It closes off the inner end of a bottle's neck and centres a tray of electronics there.

Datum: x 0 at the tray's end, positive to the mouth; z up from the neck's axis.

- Bore 53 mm, with a guide rib 8 mm wide and 2.5 mm high, 135° from the bottom on the −y side.
- Tray: tongues 6 × 3 mm, 3 mm long, at y ±16.5, top z −2; M3 threads at y ±16.5, z −9.5.
- Board, 38 mm wide, passes through at z 1; its switch and sockets need room up to z 8.
- Aerial sleeve, 16 mm, slides through: axis at z 16.3, rising 7° inward. Its fixing ear has a screw 13 mm sideways, toward +y.
- Leak sensor, 6 × 3 mm, on the neck's floor.
- Cap: floor at x 20.5, lip from x 16; a 10 mm foam pad, 24 mm across, goes between, at z −12.
- Store about 200 mm of 1.4 mm cable. Give a hand grip.
- End fall: 800 N through the pad.
- 20 a year.

One PETG print does all of this. It is a shallow cup, 52 mm across and 9 mm long, with a 3 mm floor and a 1.6 mm rim; 0.5 mm all round lets it slide in. A keyway 8.3 mm wide runs on the rib.

The port spans the board's width from z −2 to 8.5, with notches for the tray's tongues. Above it, a thickened block holds a 16.4 mm guide bored at 7°. Its mouth and the screw pad are square to the sleeve, so the ear sits flat. A gutter 8 mm wide clears the leak sensor.

Grip, cable store and pad seat become one knob at z −12. Its neck is 18 mm across and 5 mm long, room for three turns of cable. It flares at 45° to 24 mm and ends at x 11.5, so the 10 mm pad is squeezed by 1 mm. On the neck 800 N averages 3 MPa, or 8 MPa at 40 % fill.

Printed on its floor, the rim, keyway and knob rise without support.

The part in CadQuery (millimetres):

```python
"""Bulkhead. A cup in the neck: it centres the tray, runs on the neck key, guides the mast, and has a port for switch, socket and lead."""

import cadquery as cq

LENGTH = 210
BORE_R = 26.5
CAP_TOP = 2.5
CAP_FLOOR_X = LENGTH - CAP_TOP
M3_CLEAR = 3.4
M3_INSERT = 4
PLAY = 0.3  # between printed pieces that slide
LEAD_IN = 0.6
BUMPER_Z = -12
CAP_PAD_D, CAP_PAD_T, CAP_PAD_SQUEEZE = 24, 10, 1
TRAY_END_X = 187
DECK_Z = -2
TONGUE_W = 6
TONGUE_H = 3
TONGUE_Y = 16.5
KEY_W = 8
KEY_H = 2.5
KEY_ANGLE = -135  # from the bottom; minus is toward -y
MAST_SLOPE, MAST_ROOT_Z = 7, 16.3
MAST_D = 16
MAST_PLAY = 0.4
GUIDE_AT = -5  # the mouth of its guide; the root stands proud of it as a grip
PAD_AT = -7
PAD_D = 9
EAR_Y = 13
BULKHEAD_L, BULKHEAD_T, BULKHEAD_RIM = 9, 3, 1.6  # it ends 7 short of the cap's lip
NECK_PLAY = 0.5
BULKHEAD_SCREWS = [(side * TONGUE_Y, -9.5) for side in (-1, 1)]
PORT_TOP_Z, GUTTER_W, GUTTER_Z = 8.5, 8, -22
GUIDE_GAP = 10.4  # where the mast's guide opens into the port
REEL_D, REEL_L = 18, 5  # the knob draws the tray out and carries the cap pad; the antenna's lead is wound on its neck
BULKHEAD_R = BORE_R - NECK_PLAY
KNOB_END_X = CAP_FLOOR_X - CAP_PAD_T + CAP_PAD_SQUEEZE
BOARD_W = 38
SPACER_H = 3
BOARD_Z = DECK_Z + SPACER_H


def across(x):
    """The cross-section at station x: its x runs along y, its y upward."""
    return cq.Workplane("YZ", origin=(x, 0, 0))


def mirrored(half):
    """A symmetric outline from its right half."""
    return [*half, *[(-y, z) for y, z in reversed(half)]]


root = cq.Workplane(cq.Plane(cq.Location((0, 0, MAST_ROOT_Z), (0, MAST_SLOPE - 90, 0))))
guide, pad = root.workplane(offset=GUIDE_AT), root.workplane(offset=PAD_AT)
guide_r, port_y, tongue_z = (MAST_D + MAST_PLAY) / 2, BOARD_W / 2 + PLAY, DECK_Z - TONGUE_H - PLAY / 2
inner_y, outer_y = (TONGUE_Y + side * (TONGUE_W + PLAY) / 2 for side in (-1, 1))
neck_x, knob_x, flare = BULKHEAD_T + REEL_L, KNOB_END_X - TRAY_END_X, (CAP_PAD_D - REEL_D) / 2

bulkhead = (
    across(0)
    .circle(BULKHEAD_R)
    .extrude(BULKHEAD_L)
    .faces("<X")
    .edges()
    .chamfer(LEAD_IN)
    .cut(across(BULKHEAD_T).circle(BULKHEAD_R - BULKHEAD_RIM).extrude(BULKHEAD_L))
)

# the guide's mouth and the pad lie square to the mast
wedge = (
    across(BULKHEAD_T)
    .circle(BULKHEAD_R - BULKHEAD_RIM)
    .extrude(BULKHEAD_L - BULKHEAD_T)
    .intersect(
        across(BULKHEAD_T)
        .moveTo(0, PORT_TOP_Z + BULKHEAD_R / 2)
        .rect(2 * BULKHEAD_R, BULKHEAD_R)
        .extrude(BULKHEAD_L)
    )
    .intersect(guide.rect(4 * BULKHEAD_R, 4 * BULKHEAD_R).extrude(2 * BULKHEAD_L))
)
bulkhead = (
    bulkhead.union(wedge)
    .union(pad.moveTo(0, EAR_Y).circle(PAD_D / 2).extrude(GUIDE_AT - PAD_AT + 1))
    .cut(pad.moveTo(0, EAR_Y).circle(M3_INSERT / 2).extrude(BULKHEAD_L))
    .cut(guide.circle(guide_r).extrude(BULKHEAD_L, both=True))
    .cut(
        cq.Workplane(
            obj=cq.Solid.makeCone(guide_r + MAST_PLAY, guide_r, MAST_PLAY, guide.plane.origin, guide.plane.zDir)
        )
    )
    .cut(
        guide.moveTo(-(guide_r + MAST_PLAY) / 2, 0)
        .rect(guide_r + MAST_PLAY, GUIDE_GAP)
        .extrude(BULKHEAD_L, both=True)
    )  # no feather edges
)

# the port, with a notch for each of the tray's tongues
port = (
    across(0)
    .polyline(
        mirrored(
            [
                (inner_y, DECK_Z),
                (inner_y, tongue_z),
                (outer_y, tongue_z),
                (outer_y, DECK_Z),
                (port_y, BOARD_Z),
                (port_y, PORT_TOP_Z),
            ]
        )
    )
    .close()
    .extrude(BULKHEAD_T)
)
screws = across(0).pushPoints(BULKHEAD_SCREWS).circle(M3_CLEAR / 2).extrude(BULKHEAD_T)
bulkhead = bulkhead.cut(port).cut(screws)

# the keyway
keyway = (
    across(0)
    .moveTo(0, KEY_H + PLAY + NECK_PLAY - BORE_R - BULKHEAD_R / 2)
    .rect(KEY_W + PLAY, BULKHEAD_R)
    .extrude(BULKHEAD_L)
    .rotate((0, 0, 0), (1, 0, 0), KEY_ANGLE)
)
bulkhead = bulkhead.cut(keyway)

# the gutter, in which the leak probe lies on the neck's floor
gutter = across(0).moveTo(0, GUTTER_Z - BULKHEAD_R / 2).rect(GUTTER_W, BULKHEAD_R).extrude(BULKHEAD_L)
bulkhead = bulkhead.cut(gutter)

# the knob, in line with the cap's foam pad
knob = (
    cq.Workplane("XY", origin=(0, 0, BUMPER_Z))
    .polyline(
        [
            (BULKHEAD_T, 0),
            (knob_x, 0),
            (knob_x, CAP_PAD_D / 2),
            (neck_x + flare, CAP_PAD_D / 2),
            (neck_x, REEL_D / 2),
            (BULKHEAD_T, REEL_D / 2),
        ]
    )
    .close()
    .revolve(360, (0, 0, 0), (1, 0, 0))
)

result = bulkhead.union(knob)
```
